A robot's wrist hangs in a fork. On one side it turns on this hollow stub, through which a drive shaft runs to the wrist's gears.

Datum: the wrist's boss face; distances run outward.
- Boss: bore Ø34, four M4 threads on a 44 mm circle at 45°.
- Outside: ball bearing 55 x 72 x 9 from 10 to 19 mm, its inner ring turning with the stub; lip seal 55 x 72 x 7 from 1 to 8 mm.
- Inside: the shaft's two bearings, 12 x 24 x 6, at −1 to 5 and 15 to 21 mm. The first locates the shaft; a spring washer 1.5 mm high sits under the second.
- Between them a seal 15 x 21 x 5, at 6 to 11 mm, keeps gear grease from the belt outside.
- A pulley turns from 22 mm on.
- About 500 N across the stub.
- 1,000 a year.

A lip seal runs and a bearing ring sits on the outside, which calls for a ground steel surface. So the stub is C45, turned from bar.

One ground diameter, 55.01 mm, serves both: the turning inner ring sits tight on it and the seal's lip runs beside it. A Ø60 collar from 19 to 21 mm keeps the bearing on. A 3 mm spigot centres the stub in the boss.

Inside, each shaft bearing has a 24.01 mm seat, an easy sliding fit, because those outer rings stand still. The first bears on a step at 5 mm. The small seal's Ø21 pocket ends against a shoulder at 11 mm, so grease pressure can't push it out. The spring rests on the other side of that Ø19 neck.

The four screws are sunk in 7.5 mm counterbores, 4.5 mm deep, so their heads stay clear of the pulley.

CAD program (CadQuery, mm):

```python
"""Trunnion. z runs outward along its axis; the wrist's boss face, the brief's datum, lies at z = 81."""

import cadquery as cq

SLIP = 0.04  # off a spigot's diameter
TIGHT = 0.02  # off the seat of a ring that is pressed in; half of it is added to a journal
SLIDING = 0.01  # on the seat of a bearing's standing ring, H7: it slides in
CLEARANCE = {3: 3.4, 4: 4.5, 5: 5.5, 6: 6.6, 8: 9, 10: 11, 12: 13.5}

B6811 = (55, 72, 9)
B6901 = (12, 24, 6)
SHAFT_SPRING_FITTED = 1.5
CROSS_SEAL = (15, 21, 5)  # on the cross shaft's ground collar: it keeps the wrist's grease off the J6 belt
SUPPORT_AT = 91
BOSS_FACE = 81
J6_MODULE = 1
J6_PINION_TEETH = 19
J6_GEAR_TEETH = 95
TUBE_OFF = J6_MODULE * (J6_PINION_TEETH + J6_GEAR_TEETH) / 2
MITRE_BACK = 23
MITRE_ROOM = 34
CROSS_BEARINGS = (TUBE_OFF + MITRE_BACK, 96)
TRUNNION_END = CROSS_BEARINGS[1] + B6901[2]
SHAFT_SEAT = B6901[1] + SLIDING
TRUNNION_D = B6811[0] + TIGHT / 2
TRUNNION_START, TRUNNION_LAND = BOSS_FACE - 3, (CROSS_BEARINGS[0] + B6901[2], CROSS_BEARINGS[1] - SHAFT_SPRING_FITTED)
CROSS_SEAL_AT = TRUNNION_LAND[0] + 1 + CROSS_SEAL[2]  # the shoulder that the seal's back bears on; its lip faces the gears
FLANGE_AT = SUPPORT_AT + B6811[2]
SCREW_GRIP = 16.5


def level(z):
    return cq.Workplane("XY", origin=(0, 0, z))


# Spigot, journal and flange
spigot = level(TRUNNION_START).circle((MITRE_ROOM - SLIP) / 2).extrude(BOSS_FACE - TRUNNION_START).faces("<Z").edges().chamfer(0.5)
journal = level(BOSS_FACE).circle(TRUNNION_D / 2).extrude(FLANGE_AT - BOSS_FACE).faces("<Z").edges().chamfer(0.8)
flange = level(FLANGE_AT).circle(60 / 2).extrude(TRUNNION_END - FLANGE_AT).faces(">Z").edges().chamfer(0.5)
trunnion = spigot.union(journal).union(flange)

# Bore, seal seat and the two bearing seats
trunnion = (
    trunnion
    .copyWorkplane(level(TRUNNION_START)).circle(19 / 2).cutBlind(TRUNNION_END - TRUNNION_START)
    .copyWorkplane(level(TRUNNION_START)).circle(CROSS_SEAL[1] / 2).cutBlind(CROSS_SEAL_AT - TRUNNION_START)
    .copyWorkplane(level(TRUNNION_START)).circle(SHAFT_SEAT / 2).cutBlind(TRUNNION_LAND[0] - TRUNNION_START)
    .copyWorkplane(level(TRUNNION_LAND[1])).circle(SHAFT_SEAT / 2).cutBlind(TRUNNION_END - TRUNNION_LAND[1])
)

# Lead-ins of the bearing seats and of the seal seat
trunnion = trunnion.faces("<Z").edges(cq.selectors.RadiusNthSelector(0)).chamfer(0.3)
trunnion = trunnion.faces(">Z").edges(cq.selectors.RadiusNthSelector(0)).chamfer(0.3)
trunnion = (
    trunnion
    .edges(cq.selectors.BoxSelector((-1, -1, TRUNNION_LAND[0] - 0.1), (1, 1, TRUNNION_LAND[0] + 0.1)))
    .edges(cq.selectors.RadiusNthSelector(0))
    .chamfer(0.5)
)

# Counterbored screw holes
result = (
    trunnion
    .copyWorkplane(level(TRUNNION_END))
    .polarArray(44 / 2, 45, 360, 4)
    .cboreHole(CLEARANCE[4], 7.5, TRUNNION_END - BOSS_FACE - SCREW_GRIP)
)
```
